Two of a racing quadcopter's four rotors turn anticlockwise, seen from above. Design their propeller: 3,000 a year, besides spares. Heights are from the hub's seat.

- Seat: 11 mm across, with twelve shallow radial grooves.
- Shaft 5 mm. Its M5 thread starts at 5 mm and it ends at 14.8 mm. A flanged nut, 7.1 mm high, must be passed right through and clamps with 1 kN.
- The next rotor's axis is 132 mm away, with the same disc. The body's wall is 66.5 mm away.
- Motor: 0.13 N m at 26,500 rpm standing and 28,000 rpm in flight. At least 11 N standing is wanted, and useful pull at 39 m/s.
- The maker's polycarbonate doesn't fill edges under 1 mm.
- It hits grass and gates.

A disc of 127 mm leaves 5 mm to the next one and 3 mm to the wall. At 28,000 rpm, 39 m/s is 84 mm a turn. I choose 114 mm of pitch, so the blades still bite at that speed.

Three blades take up the torque within that diameter. Their chord reaches 17.5 mm and the angle falls from 24 degrees near the hub to 13 at the tip; the 4% camber adds the effect of about 4 degrees. I expect some 13 N standing, to be tested.

Efficient sections need a thin trailing edge, here about 0.45 mm. Nylon fills it, and it also survives knocks. Each blade, about 1 g, pulls outward with some 250 N; over 22 mm² near the hub that is 11 MPa.

The hub is 7.2 mm high, which covers the start of the thread and lets the shaft pass through the nut. Three pockets underneath thin its thick wall for moulding.

CAD program (build123d, mm):

```python
"""Propeller CCW."""

import math
from build123d import *

DRAFT = 1
HUB_D, HUB_H, HUB_BORE, BLADES = 13.4, 7.2, 5.05, 3
CAMBER, TRAILING_EDGE = 0.04, 0.45
BLADE = [(4, 4.4, 5.2, 9, 24, 3.4), (9, 6.8, 6.1, 13.6, 24, 2.4), (14, 7.6, 7, 16.3, 24, 2.1), (21, 7.8, 7.5, 17.5, 24, 1.9), (30, 7.8, 7.4, 17.3, 22, 1.7),
         (39, 7.2, 7.2, 15.5, 19, 1.5), (48, 6, 7, 12.6, 16.5, 1.3), (55, 3.9, 6.4, 9.7, 14.5, 1.1), (60, 0.9, 5.7, 6.4, 13.5, 0.9), (63.3, -2.5, 4.8, 2.8, 13, 0.7)]
CHORD_STATIONS = (0, 0.15, 0.3, 0.5, 0.7, 0.85, 1)  # square roots of the way along the chord


def polar(r, angle):
    return r * math.cos(math.radians(angle)), r * math.sin(math.radians(angle))


def rounded(corners):
    """A face through (x, y, radius) corners."""
    points, bends = [Vector(c[:2]) for c in corners], []
    for k, (p, (*_, r)) in enumerate(zip(points, corners)):
        back, on = (points[k - 1] - p).normalized(), (points[(k + 1) % len(points)] - p).normalized()
        half = math.radians(back.get_angle(on)) / 2
        reach = r / math.tan(half)
        bends.append((p + back * reach, p + (back + on).normalized() * (r / math.sin(half) - r), p + on * reach) if r else (p,))
    arcs = [Edge.make_three_point_arc(*b) for b in bends if len(b) == 3]
    lines = [Edge.make_line(a[-1], b[0]) for a, b in zip(bends, bends[1:] + bends[:1]) if (a[-1] - b[0]).length > 1e-6]
    face = Face(Wire(arcs + lines))
    return face if face.normal_at().Z > 0 else -face


def revolved(points):
    """The section (r, z) of a turned piece, in the plane XZ."""
    return Plane.XZ * rounded([(r, z, rest[0] if rest else 0) for r, z, *rest in points])


LEAD = 0.3  # lead-in at the foot of the bore


def blade_point(row, hand, t, rise=0):
    """The point at t along the chord from the leading edge, rise above the camber line."""
    r, lead, lead_z, chord, angle, _ = row
    width, drop = polar(chord, angle)
    return r, hand * (lead - width * t), lead_z - drop * t + 4 * CAMBER * chord * t * (1 - t) + rise


def blade_section(row, hand):
    """A NACA four-digit section: one curve from the trailing edge over the back, round the nose and along the face."""
    half = lambda t: (row[5] - 0.3 * TRAILING_EDGE) * (1.4845 * t ** 0.5 - 0.63 * t - 1.758 * t ** 2 + 1.4215 * t ** 3 - 0.518 * t ** 4) + t * TRAILING_EDGE / 2
    stations = [-s for s in CHORD_STATIONS[:0:-1]] + list(CHORD_STATIONS)
    skin = [blade_point(row, hand, s * s, -math.copysign(half(s * s), s)) for s in stations]
    return Face(Wire([Edge.make_spline(skin, parameters=stations), Edge.make_line(skin[-1], skin[0])]))


hand = 1

lean, bore = HUB_H * math.tan(math.radians(DRAFT / 2)), HUB_BORE / 2
with BuildPart() as blade:
    loft([blade_section(row, hand) for row in BLADE])
with BuildPart() as prop:
    revolve(revolved([(bore, LEAD), (bore + LEAD, 0), (HUB_D / 2, 0), (HUB_D / 2 - lean, HUB_H, 0.6), (bore, HUB_H)]), Axis.Z)
    with PolarLocations(0, BLADES):
        add(blade.part)
    with BuildSketch(), PolarLocations(4.7, BLADES, 180 / BLADES):  # cored pockets under the hub
        SlotOverall(3.6, 1.7, rotation=90)
    extrude(amount=HUB_H - 2.4, taper=DRAFT, mode=Mode.SUBTRACT)

result = prop.part
```
